The dog lies on this panel. It carries 80 kg (785 N), must go flat again afterwards, and lives with claws, sun and hosing.

Four rails frame an opening of 1013 x 653 mm. Each holds the panel's edge through a 3 mm slot, which leads to an 8 mm round channel centred 5.8 mm behind the rail's inner face. A loose 5 mm round rod is supplied for each channel. Expect a pull of up to about 2.5 N/mm along the edges.

Measure the corners from the opening's own corners. A cover plate lies over each, out to a diagonal that meets the two sides 32.2 mm along. The gap under it is 2.2 mm high. Cut edges there must stay at least 5 mm under cover.

A fixture can stretch the panel by 3 mm at each side before the frame closes. We need 20,000 a year.

PVC-coated polyester does not soak up water, and its yarn springs back. At 0.8 mm thick, it makes a 6.6 mm bead round the rod, 2.2 times the slot's width, so the edge cannot pull through. Two layers and a small gap make 1.7 mm, which passes both the slot and the 2.2 mm gap.

Each edge folds under the panel, where three rows of lockstitch, 3, 6 and 14 mm from the rail, close the sleeve. The shape is drawn stretched. The sleeves are sewn 3 mm short at each side, so that the fixture puts the deck in tension.

The corners are cut off 21.5 mm along each side, which leaves the cut about 7.5 mm under the cover. The sleeves also stop 21.5 mm from the corner. Neighbouring hems reach 20.5 mm in, so they stay 1 mm apart.

The blank is cut on a steel-rule die. A laser would release corrosive gas from the PVC.

The model, in CadQuery:

```python
"""Mesh. The origin is at the middle of the opening, halfway up the rails' slots; the hems fold under, towards -z."""

from math import cos, radians, sin, sqrt
import cadquery as cq

LENGTH = 1070
WIDTH = 710
CORNER_W = 32
RAIL = 25
SLOT_W = 3
LIP_R = 0.6
CHANNEL_D, CHANNEL_IN = 8, 5.8  # its centre lies this far behind the inner face
CLOTH, HEM_W = 0.8, 17.5
TURN_IN = 6  # the raw edge is folded into the hem, under the last row of stitches; the model shows it laid flat
PLY_GAP, NECK_R, NECK_ANGLE = 0.1, 1, 45
STRETCH = 3  # each sleeve is sewn this far short of its drawn place, and a spreading fixture pulls it there
PRELOAD = 0.4  # under that pull each bead beds this far into its lips
STITCH_ROWS, STITCH_W = (3, 6, 14), 0.4  # from the rail's inner face
HEM_START = 34
ROD_D = 5
SPAN_X, SPAN_Y = LENGTH - CORNER_W, WIDTH - CORNER_W
HEM_T = 2 * CLOTH + PLY_GAP
HEM_FLAT = HEM_W + TURN_IN - STRETCH  # sewing the sleeve short frees the rest of the turn-in
NECK = radians(NECK_ANGLE)
LIP_Z = SLOT_W / 2 + LIP_R
LIP_IN = CHANNEL_IN - sqrt((CHANNEL_D / 2 + LIP_R) ** 2 - LIP_Z**2)
ROD_IN = LIP_IN + sqrt((ROD_D / 2 + CLOTH + LIP_R) ** 2 - LIP_Z**2) - PRELOAD
FLANK = (ROD_D / 2 * cos(NECK) - PLY_GAP / 2 - (NECK_R + CLOTH) * (1 - cos(NECK))) / sin(NECK)
NECK_IN = ROD_IN - (ROD_D / 2 + NECK_R + CLOTH) * sin(NECK) - FLANK * cos(NECK)


def sleeve(plane, rod_r, neck_r):
    """Outline of one side of the cloth, from the flat hem round the rod and back."""
    neck_z = HEM_T / 2 + NECK_R
    flat_z = neck_z - neck_r
    mid_x, mid_z = NECK_IN + neck_r * sin(NECK / 2), neck_z - neck_r * cos(NECK / 2)
    end_x, end_z = NECK_IN + neck_r * sin(NECK), neck_z - neck_r * cos(NECK)
    rod_x, rod_z = ROD_IN - rod_r * sin(NECK), rod_r * cos(NECK)
    return (
        cq.Workplane(plane)
        .moveTo(-HEM_FLAT, flat_z)
        .lineTo(NECK_IN, flat_z)
        .threePointArc((mid_x, mid_z), (end_x, end_z))
        .lineTo(rod_x, rod_z)
        .threePointArc((ROD_IN + rod_r, 0), (rod_x, -rod_z))
        .lineTo(end_x, -end_z)
        .threePointArc((mid_x, -mid_z), (NECK_IN, -flat_z))
        .lineTo(-HEM_FLAT, -flat_z)
        .close()
    )


def hem(across, along):
    """From the rail's inner face (x = 0) round the rod and back under the panel, where it is sewn down."""
    plane = cq.Plane(origin=((across - RAIL) / 2, 0, 0), xDir=(1, 0, 0), normal=(0, -1, 0))
    half = along / 2 - HEM_START
    outside = sleeve(plane, ROD_D / 2 + CLOTH, NECK_R).extrude(half, both=True)
    inside = sleeve(plane, ROD_D / 2, NECK_R + CLOTH).extrude(half, both=True)
    stitches = (  # rows of lockstitch close the sleeve
        cq.Workplane(plane)
        .pushPoints([(-row, 0) for row in STITCH_ROWS])
        .rect(STITCH_W, HEM_T)
        .extrude(half, both=True)
    )
    return outside.cut(inside).union(stitches)


# drawn stretched; the weave as a plain sheet
part = (
    cq.Workplane("XY", origin=(0, 0, PLY_GAP / 2))
    .rect(SPAN_X - RAIL, SPAN_Y - RAIL)
    .extrude(CLOTH)
    .edges("|Z")
    .chamfer(HEM_START - RAIL / 2)  # cut corners, under the cover plates
)
for angle, across, along in [(0, SPAN_X, SPAN_Y), (90, SPAN_Y, SPAN_X), (180, SPAN_X, SPAN_Y), (270, SPAN_Y, SPAN_X)]:
    part = part.union(hem(across, along).rotate((0, 0, 0), (0, 0, 1), angle))

result = part
```
